This link joins shoulder and elbow of a welding robot, standing beside both. Datum: shoulder axis; x forward, z up, y = 0 on the robot's mid-plane.

- Shoulder output: Ø128, face at y −130, six M12 on Ø90 in threes 32° apart, above and below. Its case reaches y −110 at Ø190 and −124 at Ø160.
- Elbow output, at z 620: Ø105, face at −123, six M10 on Ø70 in threes 34° apart. Case: −104 at Ø145, −118 at Ø122.
- Neighbouring housings end at y −108 and −100.
- Buffers to meet, by angle from forward toward up: Ø40, 134 mm from the shoulder, at 80°; Ø30, 112 mm from the elbow, at 222° and 288°; Ø40 against the back at x −142, z 185. Their middles lie at y −88 (shoulder), −85 (elbow) and −130 (back).
- Outside: a Ø28 conduit on two saddles, M6 at 46 mm; an M5 earth terminal; over the lower hub a cap, Ø200 × 4, on four M4 on Ø186.
- Each axis is at zero when a 6 mm gauge key lies in a notch in the housing's rim and one in the arm's hub: in front at the shoulder, behind at the elbow.
- Peak torque 1,029 and 412 N m; 40 kg hangs beyond the elbow at y 0.
- Both outputs hold grease. 300 yearly.

The 40 kg hangs 158 mm beside the link's middle and twists it with about 62 N m, so the arm is a closed box, roughly 155 × 81 mm with 9 mm walls. At peak, front and rear wall alone would carry 1,029 / 0.148 = 7 kN each on 9 × 58 mm, or 13 MPa. Stiffness sets the size.

A curved hollow box with two hubs suits a sand casting in A356. The core needs support at its far end; the two holes that its prints leave are bored to Ø32 for plugs.

Both hubs are recessed round the reducers and leave 3 mm to the housings. Under the screws the floors are 19 and 15 mm thick. They are reached from outside, through the open lower hub and a scoop in the upper one. Each seat has an O-ring recess and a central grease plug.

Cast dogs with radial faces meet three of the buffers, and the inner wall is doubled behind them. The arm's back meets the fourth. Two pads carry the saddles.

The part in CadQuery (millimetres):

```python
"""Upper arm."""

import math
import cadquery as cq

UPPER_ARM = 620  # J2 to J3
STOCK = 3  # machining stock on castings
DRAFT = 1.2
PRINT = 25  # a core runs this far past the face that it opens
LEAD = 0.5  # lead-in chamfer
PITCH = {4: 0.7, 5: 0.8, 6: 1}
CLEAR = {10: 11, 12: 13.5}
PLUG_D = 10
ZERO_KEY = 6
ZERO_L = 7

# the output screws stand in groups of three
J2_GEAR = dict(flange_d=190, flange_t=24, body_d=160, case_l=46, out_d=128, out_l=52, screw=8, out_pcd=90, out_screw=12, groups=2, spread=32)
J3_GEAR = dict(flange_d=145, flange_t=20, body_d=124, case_l=40, out_d=105, out_l=45, screw=6, out_pcd=70, out_screw=10, groups=2, spread=34)
CORD, SQUEEZED = 2, 1.5  # O-rings, free and fitted
SMALL_BUFFER, BIG_BUFFER = 30, 40  # diameters
BARREL_R = 106
J2_SEAT = -78
ARM_ROWS = [  # z, rear and front edge, rear and front edge of the ridge
    (0, -104, 70, -92, 10),
    (100, -130, 44, -110, -22),
    (200, -143, 20, -112, -36),
    (300, -145, 12, -110, -37),
    (400, -137, 17, -101, -28),
    (500, -120, 36, -86, -12),
    (620, -88, 72, -62, 20),
]
ARM_IN, ARM_PARTING, ARM_BEVEL, ARM_OUT, ARM_WALL = -118, -126, -176, -199, 9
LOW_HUB_R, LOW_HUB_IN, LOW_HUB_OUT, LOW_HUB_FLOOR, LOW_HUB_ROOM = 110, -111, -201, -150, 86
TOP_HUB_R, TOP_HUB_IN, TOP_HUB_OUT, TOP_HUB_FLOOR = 93, -103, -166, -139
SCOOP_START = 480  # the outer face falls away from here to the top hub's rim
SCOOP_ROWS = [(TOP_HUB_FLOOR, 66, (-4, 606), 56), (-150, 82, (-10, 590), 62), (-203, 87, (-32, 528), 58)]
SCOOP_RIM = (-30, 536), 66
SCOOP_RECESS, SCOOP_RECESS_H, HUB_BLEND = (84, 26), 2, 24
CLIP_PADS, CLIP_PAD, CLIP_PAD_Y = [(-72, 150), (-67, 375)], (76, 24), -209
CLIP_PITCH = 46
SADDLE_OFF = -6
ARM_EARTH_OFF = 31
J2_DOG, J3_DOGS, DOG_Y, DOG_GAP = 80, (222, 288), -70, 4  # angles of the stop dogs' radial faces, their tips, and their gap to the hubs
CORE_PLUG_AT = (-59, 440)
CORE_PLUG_D = 32
HUB_CAP_D, HUB_CAP_T, HUB_CAP_PCD, HUB_RING = 200, 4, 186, 48
J2_OUT_Y = J2_SEAT - J2_GEAR["out_l"]
ELBOW_R = 91
J3_SEAT = -78
J3_OUT_Y = J3_SEAT - J3_GEAR["out_l"]
POINT = 0.3  # a twist drill's point, in diameters
ELBOW_AT = (0, UPPER_ARM)


def tan(degrees):
    return math.tan(math.radians(degrees))


def on(way, y, at=(0, 0)):
    """The plane that faces `way` ("+Y" or "-Y") at that level; `at` is (x, z)."""
    return cq.Plane(origin=(at[0], y, at[1]), xDir=(1, 0, 0), normal=(0, 1 if way == "+Y" else -1, 0))


def level(y):
    """A workplane for sketches in (x, z); it extrudes toward -Y."""
    return cq.Workplane("XZ", origin=(0, y, 0))


def polar(d, angles, at=(0, 0)):
    return [(at[0] + d / 2 * math.cos(math.radians(a)), at[1] + d / 2 * math.sin(math.radians(a))) for a in angles]


def output_points(gear, at=(0, 0)):
    first = 90 if gear["groups"] == 2 else 0
    angles = [first + 360 * g / gear["groups"] + k * gear["spread"] for g in range(gear["groups"]) for k in (-1, 0, 1)]
    return polar(gear["out_pcd"], angles, at)


def outline(sketch, *points):
    """Draws a closed wire through corners (u, v), or (u, v, radius) where they are rounded."""
    bends = []
    for k, (u, v, *radius) in enumerate(points):
        corner = cq.Vector(u, v, 0)
        if radius and radius[0]:
            r = radius[0]
            back = (cq.Vector(*points[k - 1][:2], 0) - corner).normalized()
            ahead = (cq.Vector(*points[(k + 1) % len(points)][:2], 0) - corner).normalized()
            half = back.getAngle(ahead) / 2
            middle = corner + (back + ahead).normalized() * (r / math.sin(half) - r)
            bends.append([corner + back * (r / math.tan(half)), middle, corner + ahead * (r / math.tan(half))])
        else:
            bends.append([corner])
    sketch = sketch.moveTo(bends[0][-1].x, bends[0][-1].y)
    for bend in bends[1:] + bends[:1]:
        sketch = sketch.lineTo(bend[0].x, bend[0].y)
        if len(bend) == 3:
            sketch = sketch.threePointArc((bend[1].x, bend[1].y), (bend[2].x, bend[2].y))
    return sketch.wire()


def oblong(sketch, u0, u1, v0, v1, r=0):
    return outline(sketch, (u0, v0, r), (u1, v0, r), (u1, v1, r), (u0, v1, r))


def panel(sketch, size, at, r):
    (u, v), (w, h) = at, size
    return oblong(sketch, u - w / 2, u + w / 2, v - h / 2, v + h / 2, r)


def drop(sketch, a, ra, b, rb):
    """Two circles and the tangents between them."""
    line, spread = math.degrees(math.atan2(b[1] - a[1], b[0] - a[0])), math.degrees(math.acos((ra - rb) / math.dist(a, b)))
    first = polar(2 * ra, (line + spread, line + 180, line - spread), a)
    second = polar(2 * rb, (line - spread, line, line + spread), b)
    return sketch.moveTo(*first[0]).threePointArc(*first[1:]).lineTo(*second[0]).threePointArc(*second[1:]).close()


def rod(start, end, r, at=(0, 0), draft=0):
    return level(start).moveTo(*at).circle(r).extrude(start - end, taper=draft)


def parted(low, high, draw):
    """A prism with draft to both sides of the parting."""
    upper = draw(level(ARM_PARTING)).extrude(ARM_PARTING - high, taper=DRAFT)
    lower = draw(level(ARM_PARTING)).extrude(ARM_PARTING - low, taper=DRAFT)
    return upper.union(lower)


def turned(plane, *profile):
    """Revolves a closed profile of (radius, level) or (radius, level, corner radius) about a plane's normal."""
    solid = outline(cq.Workplane("XZ"), *profile).revolve(360, (0, 0, 0), (0, 1, 0)).val()
    return cq.Workplane(obj=solid.moved(cq.Location(plane)))


def bore(mouth, d, depth, lead=LEAD, above=0):
    """A round seat, cut from its mouth; `above` is the stock that it also clears over the mouth."""
    r = d / 2
    rim = [(r + lead, above)] * bool(above) + [(r + lead, 0)] + [(r, -lead)] * bool(lead)
    return turned(mouth, (0, above), *rim, (r, -depth), (0, -depth))


def tapped(mouth, size, depth):
    r, drill, drilled = size / 2, round(size - PITCH[size], 2), depth + 2.5 * PITCH[size]
    return turned(mouth, (0, 0), (r, 0), (r, -depth), (drill / 2, -depth), (drill / 2, -drilled), (0, -drilled - POINT * drill))


def clearance(mouth, size, depth, seat):
    """A through hole under a spot face (`seat`: diameter, height)."""
    r = CLEAR[size] / 2
    return turned(mouth, (0, seat[1]), (seat[0] / 2, seat[1]), (seat[0] / 2, 0), (r, 0), (r, -depth), (0, -depth))


def zero_notch(y, r, angle, at=(0, 0)):
    """A notch in the rim of a face, down to the radius r."""
    ends = [polar(2 * r + k * ZERO_KEY, [angle], at)[0] for k in (5, 1)]
    return drop(level(y), ends[0], ZERO_KEY / 2, ends[1], ZERO_KEY / 2).extrude(ZERO_L)


def output_seat(face, seat, gear):
    """A hub's recesses (level, diameter, depth) for a reducer's screw heads, its case and its output."""
    heads, case, out = seat - gear["flange_t"] - gear["screw"] - 3, seat - gear["case_l"] - 1.5, seat - gear["out_l"]
    return [(face, gear["flange_d"] + 4, face - heads), (heads, gear["body_d"] + 4, heads - case), (case, gear["out_d"], case - out)]


LOW_HUB_SEAT = output_seat(LOW_HUB_IN, J2_SEAT, J2_GEAR)
TOP_HUB_SEAT = output_seat(TOP_HUB_IN, J3_SEAT, J3_GEAR)
HUB_RELIEF, HUB_RELIEF_D = 2, 40  # cast hollow in the middle of each seat
SADDLES = [(x + SADDLE_OFF, z) for x, z in CLIP_PADS]
ARM_EARTH_AT = (CLIP_PADS[0][0] + ARM_EARTH_OFF, CLIP_PADS[0][1])


def beam(wall=0):
    """The curved beam, lofted through its rows, or the room in it."""
    sections = []
    for z, rear, front, ridge_rear, ridge_front in ARM_ROWS:
        inner, bevel, out, lean = ARM_IN - wall, ARM_BEVEL + 0.6 * wall, ARM_OUT + wall, 2
        section = outline(
            cq.Workplane("XY", origin=(0, 0, z)),
            (rear + wall, inner, 8),
            (front - wall, inner, 8),
            (front - wall - lean, bevel, 14),
            (ridge_front - wall / 3, out, 14),
            (ridge_rear + wall / 2, out, 10),
            (rear + wall + lean, bevel, 10),
        )
        sections.append(section.val())
    return cq.Workplane(obj=cq.Solid.makeLoft(sections))


def scoop(wall=0):
    """The hollow that opens the top hub to its screws."""
    sections = [drop(level(y + wall * (k == 0)), ELBOW_AT, r + wall, at, small + 1.5 * wall).val() for k, (y, r, at, small) in enumerate(SCOOP_ROWS)]
    return cq.Workplane(obj=cq.Solid.makeLoft(sections, True))


def hub_profile(r, inner, outer, seats):
    """A hub as cast, with stock in its recesses."""
    floor = seats[-1][0] - seats[-1][2]
    hollow = [p for y, d, depth in seats for p in ((d / 2 - STOCK + 0.5, y + STOCK), (d / 2 - STOCK, y - depth + STOCK))]
    relief = [(HUB_RELIEF_D / 2 + 2, floor + STOCK), (HUB_RELIEF_D / 2, floor - HUB_RELIEF), (0, floor - HUB_RELIEF)]
    return [(0, outer), (r - (ARM_PARTING - outer) * tan(1.5), outer, 5), (r, ARM_PARTING), (r - (inner + STOCK - ARM_PARTING) * tan(1.5), inner + STOCK), *hollow, *relief]


def stop_dog(buffer_d, hub_r, hub_face, angle, side, at=(0, 0)):
    """A dog on the arm's inner face: radial toward its buffer, which lies to that side, and sloping behind."""
    lean, tip = (DOG_Y - ARM_PARTING) * tan(DRAFT), hub_r + DOG_GAP + buffer_d

    def spoke(y):
        return cq.Workplane("XZ", origin=(at[0], y, at[1])).transformed(rotate=(0, 0, angle))

    root = oblong(spoke(ARM_PARTING), hub_r - 12, tip + lean, side * 2 * lean / 3, -side * 1.1 * buffer_d, 3)
    end = oblong(spoke(DOG_Y), hub_r - 10, tip, -side * lean / 3, -side * buffer_d / 2, 3)
    dog = cq.Workplane(obj=cq.Solid.makeLoft([root.val(), end.val()], True))
    return dog.cut(rod(DOG_Y + 1, hub_face - 1, hub_r + DOG_GAP, at, DRAFT))


def arm_body():
    # the low hub runs out into the inner face
    blend = turned(on("+Y", 0), (0, ARM_IN - 1), (LOW_HUB_R + HUB_BLEND, ARM_IN - 1), (LOW_HUB_R - 1, LOW_HUB_IN - 1.5), (0, LOW_HUB_IN - 1.5))
    blend = blend.intersect(outline(level(ARM_IN - 1), (-94, 0), (60, 0), (24, 140), (-128, 140)).extrude(ARM_IN - 1 - LOW_HUB_IN, taper=30))
    top = UPPER_ARM + TOP_HUB_R + 2
    slope = outline(
        cq.Workplane("YZ", origin=(-160, 0, 0)),
        (ARM_OUT - 1, SCOOP_START - 7),
        (TOP_HUB_OUT, top),
        (ARM_OUT - 10, top),
        (ARM_OUT - 10, SCOOP_START - 7),
    ).extrude(280)
    recess = panel(level(TOP_HUB_FLOOR - 1), SCOOP_RECESS, ELBOW_AT, 12).extrude(-1 - SCOOP_RECESS_H, taper=15)
    body = (
        beam()
        .union(blend)
        .union(parted(ARM_OUT + 0.5, ARM_IN - 3, lambda sketch: drop(sketch, ELBOW_AT, TOP_HUB_R - 1, *SCOOP_RIM)))
        .cut(rod(LOW_HUB_IN, LOW_HUB_FLOOR, LOW_HUB_R - 6))
        .cut(rod(ARM_IN + 1, TOP_HUB_FLOOR, TOP_HUB_R - 7, ELBOW_AT))
        .union(turned(on("+Y", 0), *hub_profile(LOW_HUB_R, LOW_HUB_IN, LOW_HUB_OUT, LOW_HUB_SEAT)))
        .union(turned(on("+Y", 0, ELBOW_AT), *hub_profile(TOP_HUB_R, TOP_HUB_IN, LOW_HUB_OUT, TOP_HUB_SEAT)))
        .cut(slope)
        .cut(scoop())
        .cut(recess)
        .union(stop_dog(BIG_BUFFER, LOW_HUB_R, LOW_HUB_IN, J2_DOG, -1))
    )
    for angle, side in zip(J3_DOGS, (-1, 1)):
        body = body.union(stop_dog(SMALL_BUFFER, TOP_HUB_R, TOP_HUB_IN, angle, side, ELBOW_AT))
    for at in CLIP_PADS:
        pad = panel(level(ARM_OUT + 6), (CLIP_PAD[0] + 2, CLIP_PAD[1] + 2), at, 10)
        body = body.union(pad.extrude(ARM_OUT + 6 - (CLIP_PAD_Y - 2), taper=4))
    return body


def arm_room():
    room = (
        beam(ARM_WALL)
        .cut(cq.Workplane("XY", origin=(0, 0, SCOOP_START + 50)).circle(400).extrude(UPPER_ARM + 1 - SCOOP_START - 50))
        .cut(cq.Workplane("XY", origin=(0, 0, -1)).circle(400).extrude(61))
        .cut(scoop(ARM_WALL))
    )
    for region in ((-28, 70, 40, 165, 12), (-140, 70, SCOOP_START + 5, UPPER_ARM)):  # the wall is twice as thick under the dogs
        room = room.cut(oblong(level(ARM_IN), *region).extrude(2 * ARM_WALL))
    # prints in drag and cope carry and vent the far end
    prints = parted(ARM_OUT - PRINT, ARM_IN + PRINT, lambda sketch: sketch.moveTo(*CORE_PLUG_AT).circle(CORE_PLUG_D / 2 - 2))
    hub_room = turned(
        on("+Y", 0),
        (0, LOW_HUB_FLOOR),
        (LOW_HUB_ROOM + 1.5, LOW_HUB_FLOOR, 6),
        (LOW_HUB_ROOM - 0.5, LOW_HUB_OUT - PRINT),
        (0, LOW_HUB_OUT - PRINT),
    )
    return room.union(prints).cut(rod(ARM_IN, LOW_HUB_FLOOR + 1, LOW_HUB_R - 2)).union(hub_room)


# a casting: the pattern's body, less the rooms that its cores leave
arm = arm_body().cut(arm_room())

# machined faces
arm = (
    arm.cut(rod(LOW_HUB_IN, LOW_HUB_IN + 40, LOW_HUB_R + 2))
    .cut(rod(TOP_HUB_IN, TOP_HUB_IN + 40, TOP_HUB_R + 2, ELBOW_AT))
    .cut(rod(CLIP_PAD_Y, CLIP_PAD_Y - 40, 1000))
)

# round seats
for seats, out, at in ((LOW_HUB_SEAT, J2_OUT_Y, (0, 0)), (TOP_HUB_SEAT, J3_OUT_Y, ELBOW_AT)):
    for y, d, depth in seats:
        arm = arm.cut(bore(on("+Y", y, at), d, depth))
    arm = arm.cut(bore(on("+Y", out, at), HUB_RING + 2 * CORD, SQUEEZED, 0))
arm = arm.cut(bore(on("-Y", LOW_HUB_OUT), HUB_CAP_D + 1, HUB_CAP_T, 0))
for way, y in (("+Y", ARM_IN), ("-Y", ARM_OUT)):
    arm = arm.cut(bore(on(way, y, CORE_PLUG_AT), CORE_PLUG_D, ARM_WALL + 1, above=1))

# zero notches
arm = arm.cut(zero_notch(LOW_HUB_IN, BARREL_R - 5, 0)).cut(zero_notch(TOP_HUB_IN, ELBOW_R - 6, 180, ELBOW_AT))

# output screws
for at in output_points(J2_GEAR):
    arm = arm.cut(clearance(on("-Y", LOW_HUB_FLOOR + 1, at), J2_GEAR["out_screw"], J2_OUT_Y - LOW_HUB_FLOOR - 1, seat=(25, 2)))
for at in output_points(J3_GEAR, ELBOW_AT):
    arm = arm.cut(clearance(on("-Y", TOP_HUB_FLOOR + 1, at), J3_GEAR["out_screw"], J3_OUT_Y - TOP_HUB_FLOOR - 1, seat=(21, 2)))

# plugs in the middle of the hubs
for y, out, at in ((LOW_HUB_FLOOR, J2_OUT_Y, (0, 0)), (TOP_HUB_FLOOR + SCOOP_RECESS_H, J3_OUT_Y, ELBOW_AT)):
    arm = arm.cut(rod(y, out - HUB_RELIEF, PLUG_D / 2, at))

# threads for the hub cap, the clips and the earth
for at in polar(HUB_CAP_PCD, [20 + 90 * k for k in range(4)]):
    arm = arm.cut(tapped(on("-Y", LOW_HUB_OUT + HUB_CAP_T, at), 4, 10))
for x, z in SADDLES:
    for s in (1, -1):
        arm = arm.cut(tapped(on("-Y", CLIP_PAD_Y, (x + s * CLIP_PITCH / 2, z)), 6, 11))
arm = arm.cut(tapped(on("-Y", CLIP_PAD_Y, ARM_EARTH_AT), 5, 10))

result = arm
```
